Each tap of our motor-starting autotransformer ends in a copper lead, and the motor cable needs a bolting point there. Please design it.

- **Lead:** it stands upright, with its last 15 mm stripped and pressed round. It holds 94 mm² of copper strip on the 80% tap and 56 mm² on the 60% tap. One part serves both. Enamel starts just below the stripped end and bears no soldering heat.
- **Cable:** one M8 lug, on a flat face turned away from the core. A fitter's hand may push with 100 N at the bolt, square to that face.
- **Current:** 1,099 A for 50 s at worst, starting from 40 °C.
- **Sleeve:** silicone, 18 mm bore before shrinking, good for 200 °C. It is slipped over the fitted part.
- **Room:** from the lead's axis, 60 mm to the next lead's axis and 34 mm to the earthed frame; 110 mm upwards from where the stripped end starts.

We need 3,600 a year, six per transformer.

The lead can't be soldered, so the terminal is a copper tube crimped cold onto it, with the other end pressed flat for the lug. No separate palm has to be joined on.

The 12 mm bore has 113 mm², which the 80% lead fills to 83%. Offcuts of strip fill up the thinner 60% lead. A 16 mm round barrel covers the stripped length.

The 1.5 mm wall gives 64 mm² of copper. At 17.3 A/mm² the rise is 17.3² × 0.022 / 3.45 × 50 = 95 K, so about 135 °C. A 1 mm wall on the same bore would have 41 mm² and pass the sleeve's 200 °C.

Flattened, the tube is 22.7 mm wide and 3 mm thick. Its 50 mm girth still passes through the sleeve's 57 mm. The 8.4 mm hole lies 16 mm beyond the flare, so the lug's bolt seats on flat copper. There, 100 N × 16 mm on 34 mm³ bends the palm's root with 47 MPa. The tip is rounded, and tumbling takes off the burrs.

The model, in CadQuery:

```python
"""Rear terminal."""

from math import pi
import cadquery as cq

FRONT, REAR = SIDES = (-1, 1)
TUBE_D, TUBE_WALL = {FRONT: 13, REAR: 15}, 1.5
TERMINAL_L, PALM_L, FLARE = {FRONT: 43, REAR: 58}, {FRONT: 17, REAR: 24}, 1.2
PALM_W = {s: pi * (TUBE_D[s] - TUBE_WALL) / 2 + TUBE_WALL for s in SIDES}
PALM_R, PALM_RUN_OUT, PALM_HOLE, PALM_END = 8, 0.2, 8.4, 8  # lug M8


def barrel_length(side):
    return TERMINAL_L[side] - PALM_L[side] - FLARE * TUBE_D[side]


def flattened(side, length, cover=0):
    """The outside of a terminal's tube, from its round mouth through the flare to the palm; cover grows or shrinks it."""
    d, w = TUBE_D[side] + 2 * cover, PALM_W[side] + 2 * cover
    t, palm_z = max(2 * (TUBE_WALL + cover), 0.1), TERMINAL_L[side] - PALM_L[side]
    barrel = cq.Sketch().rect(d, d).vertices().fillet(d / 2 - 0.02).reset()
    palm = cq.Sketch().rect(w, t).vertices().fillet(t / 5).reset()
    flare = (
        cq.Workplane("XY")
        .placeSketch(
            barrel.moved(cq.Location(cq.Vector(0, 0, barrel_length(side)))),
            palm.moved(cq.Location(cq.Vector(0, 0, palm_z))),
        )
        .loft()
    )
    body = flare.union(cq.Workplane("XY").placeSketch(barrel).extrude(barrel_length(side)))
    if length > palm_z:
        body = body.union(
            cq.Workplane("XY", origin=(0, 0, palm_z)).placeSketch(palm).extrude(length - palm_z)
        )
    return body


side = REAR

length = TERMINAL_L[side]
outside, hollow = flattened(side, length), flattened(side, length - PALM_L[side], -TUBE_WALL)
outline = (
    cq.Sketch()
    .rect(PALM_W[side] + 2 * PALM_RUN_OUT, 2 * length)
    .vertices()
    .fillet(PALM_R)
    .reset()
    .push([(0, length - PALM_END)])
    .circle(PALM_HOLE / 2, mode="s")
    .reset()
)
piece = outside.cut(hollow).intersect(
    cq.Workplane("XZ").placeSketch(outline).extrude(TUBE_D[side], both=True)
)

result = piece
```
